The knuckle is the driven link of a gripper's finger: a nut pulls its short arm, and its long arm swings the finger. Datum: the main pivot, with the finger open; x outward, z toward the fingertips, in mm.

- Main pivot: a 4 mm pin, fixed in two walls 18.4 apart.
- Nut: a bar 9.5 thick with a slot for a 4 mm pin, at (-16.6, 7.0).
- Finger: 9.5 thick, on a 4 mm pin at (37.4, 43.0), free to turn.
- A parallel link pivots at (-18, 6.5), outside the two walls. It is 39 wide along its pins and 10 thick across them; up to 21 mm from its pivot it is forked, 28.4 wide inside, and straddles the walls and the short arm.
- Swing: 46° to closed.
- The nut gives up to 800 N, and all of it comes on one knuckle if one finger touches first.
- Outdoors, dusty, no greasing.
- 80 a year.

If one finger touches first, the short arm takes 800 N. It is weakest at the root of its fork, 10.4 mm from the pin along the arm: 8,300 N mm on two cheeks, each 4 mm thick and 9 mm high, is 77 MPa. 7075-T6 yields near 500, so the arm can stay slim.

The knuckle is milled from 20 mm plate and faced to 18 mm, which runs between the walls with 0.2 mm a side. Outline and pin holes come from one set-up, so the lever lengths of 18 and 57 mm match between left and right. Then both ends get a 10 mm fork, for the nut's bar and for the finger. Forks load the pins from both sides.

The main hole is 5.5 mm and holds two dry-running plastic bushes, 4 mm inside, 5.5 mm outside and 6 mm long, which turn on the fixed pin. They are pressed in from both sides after anodising, flush with the faces. The other two holes are 3.98 mm and grip their pins. The long arm has a knee, and inner corners are rounded to 3.5 mm for the cutter. Only the finger's fork has a square floor, which an end mill cuts from the tip. The part is tumbled and anodised.

The bushes are there for dust without grease. In a plain hole, more than 800 N presses bare anodised aluminium on a steel pin, over 11 MPa on 4 x 18 mm, and grit wears the hole oval. The bushes bear on 4 x 12 mm: 17 MPa at 800 N, and 33 MPa at twice that, which leaves room for the finger's push on the same pin. They are of a grade rated for 80 MPa.

The part in CadQuery (millimetres):

```python
"""Knuckle, with the finger open. The origin lies on the gripper's axis; the main pivot is at x 30.5, z 58."""

import math
import cadquery as cq

PRESS_FIT = -0.02
GRIP_L = 40
OUTER_PIVOT = cq.Vector(30.5, 58)
LINK_L = 57
LINK_ANGLE = math.radians(41)
KNUCKLE_BEND = cq.Vector(62, 55)
LEVER_L, LEVER_ANGLE, PIN_D = 18, math.radians(23), 4
BUSH_D = 5.5  # H7, for two dry-running bushes, 4 inside and 6 long, pressed in from both sides
KNUCKLE_W = 18
FORK_W = 10
LINK_WAY = cq.Vector(LINK_L * math.sin(LINK_ANGLE), LINK_L * math.cos(LINK_ANGLE))
LEVER_WAY = cq.Vector(-LEVER_L * math.cos(LEVER_ANGLE), LEVER_L * math.sin(LEVER_ANGLE))
LEVER_PIN = OUTER_PIVOT + LEVER_WAY


def bar(a, b, radius):
    """A flat bar with round ends, from a to b in the x-z plane."""
    way, middle = b - a, (a + b) * 0.5
    return (
        cq.Workplane("XZ")
        .moveTo(middle.x, middle.y)
        .slot2D(way.Length + 2 * radius, 2 * radius, math.degrees(math.atan2(way.y, way.x)))
        .extrude(KNUCKLE_W / 2, both=True)
    )


def pins(points, d):
    return cq.Workplane("XZ").pushPoints([(p.x, p.y) for p in points]).circle(d / 2).extrude(30, both=True)


tip = OUTER_PIVOT + LINK_WAY

# The inner corners: above and below the lever's root, and inside the bend
near = cq.selectors.NearestToPointSelector
corners = near((27.9, 0, 64.0)) + near((24.4, 0, 55.7)) + near((56.4, 0, 62.1))

link_fork = (
    cq.Workplane("XY", origin=(tip.x, 0, tip.y - 9))
    .box(30, FORK_W, 20, centered=(True, True, False))
)
lever_fork = (
    cq.Workplane("XY", origin=(OUTER_PIVOT.x - 22, 0, GRIP_L))
    .box(30, FORK_W, 40, centered=(True, True, False))
    .edges("|Z")
    .fillet(3.5)
)

result = (
    bar(OUTER_PIVOT, KNUCKLE_BEND, 6.5)
    .union(bar(KNUCKLE_BEND, tip, 6.5))
    .union(bar(OUTER_PIVOT, LEVER_PIN, 4.5))
    .edges("|Y")
    .edges(corners)
    .fillet(3.5)
    .cut(link_fork)
    .cut(lever_fork)
    .cut(pins([OUTER_PIVOT], BUSH_D))
    .cut(pins([LEVER_PIN, tip], PIN_D + PRESS_FIT))
)
```
